- Wheel that turns a rubber track upward at the rear of its beam. Datum: axle and track centre plane.
- Belt: its inner face runs 153 mm from the axle. Two rows of guide horns stand 48 mm apart and 40 mm high; the wheel runs between them and keeps the belt in line. There the face has a pocket for the sprocket's teeth in every 86 mm, 66 mm long and 46 mm wide, so the wheel bears on the 20 mm bars between the pockets.
- Load at a stall: 58 kN across the axle, at low speed.
- It turns on two bushes, 52 mm outside and 32 mm long in the hub, on a fixed 40 mm shaft. Each also has a flange, 56 mm outside, which stands on the floor of the seal's seat, reaches 20.6 mm out through the seal and takes side thrust to the collar, with 0.4 mm of play. Outside each bush sits a face seal, 76 mm in diameter and 10 mm deep. The standing collars begin 87 mm from the centre plane.
- The deck's underside is 102 mm above the axle, with a slot 88 mm wide for whatever rises higher.
- Grit and water all round. 240 a year.

Only a narrow rim fits between the horns. I make it 40 mm wide, 4 mm short of the horns on each side, and 306 mm in diameter. With one rim there is no closed channel, so the wheel can be sand cast whole round a core, in 42CrMo4.

The horns reach in to a radius of 113 mm. Beside the rim the body therefore thins to a 12 mm web. The two raw drums beside it taper to 176 mm in diameter and pass about 13.5 mm under the deck; the rim and web rise through the slot.

The hub is 172 mm long, which leaves 1 mm to each collar and sets the bushes far apart against side thrust. Each takes 29,000 / (40 × 32) = 23 MPa at a stall. A plain 52 mm bore runs through for both bushes, with a seal seat at each end; these seats are ground. The rim is induction hardened to 52 HRC, since grit grinds it against the belt.

The part in CadQuery (millimetres):

```python
"""Rear idler."""

import cadquery as cq

REAR_IDLER_R = 153
RIM_EDGE = 3
ROOT = 0.6
HUB_R = 46
HUB_END = 86
BUSH_D = 52
SEAL_D = 76
SEAL_DEPTH = 10
SEAL_FLOOR = HUB_END - SEAL_DEPTH
FLANGE_HALF, DRUM_R, DRUM_END = 20, 88, 58  # the rear idler's flange runs between the horns, and its raw drums 14 under the deck


def half_section(corners):
    """A sketch through corners (radius, z) or (radius, z, fillet radius), to revolve about Z."""
    points = [c[:2] for c in corners]
    sketch = cq.Sketch().polygon([*points, points[0]])
    for u, v, radius in (c for c in corners if len(c) > 2):
        sketch.reset().vertices(cq.selectors.NearestToPointSelector((u, v, 0))).fillet(radius)
    return sketch.reset()


def hub_bore():
    """From the hub's end face inward: the seat of the face seal, then that of the bush."""
    seal, bush = SEAL_D / 2, BUSH_D / 2
    return [(seal + 1, HUB_END), (seal, HUB_END - 1), (seal, SEAL_FLOOR, ROOT), (bush + 0.5, SEAL_FLOOR), (bush, SEAL_FLOOR - 0.5)]


REAR_IDLER_SIDE = [(REAR_IDLER_R - 13, FLANGE_HALF), (REAR_IDLER_R - 16, 6, 6), (DRUM_R + 2, 6, 6), (DRUM_R, DRUM_END, 3), (DRUM_R - 8, DRUM_END, 3), (DRUM_R - 10, 7, 8), (HUB_R + 2, 8, 8), (HUB_R, HUB_END)]


def both_sides(corners):
    return [*corners, *[(c[0], -c[1], *c[2:]) for c in reversed(corners)]]


rim = [(REAR_IDLER_R, FLANGE_HALF - RIM_EDGE), (REAR_IDLER_R - RIM_EDGE, FLANGE_HALF)]
idler = (
    cq.Workplane("XZ")
    .placeSketch(half_section(both_sides([*rim, *REAR_IDLER_SIDE, *hub_bore()])))
    .revolve(360, (0, 0, 0), (0, 1, 0))
)

result = idler
```
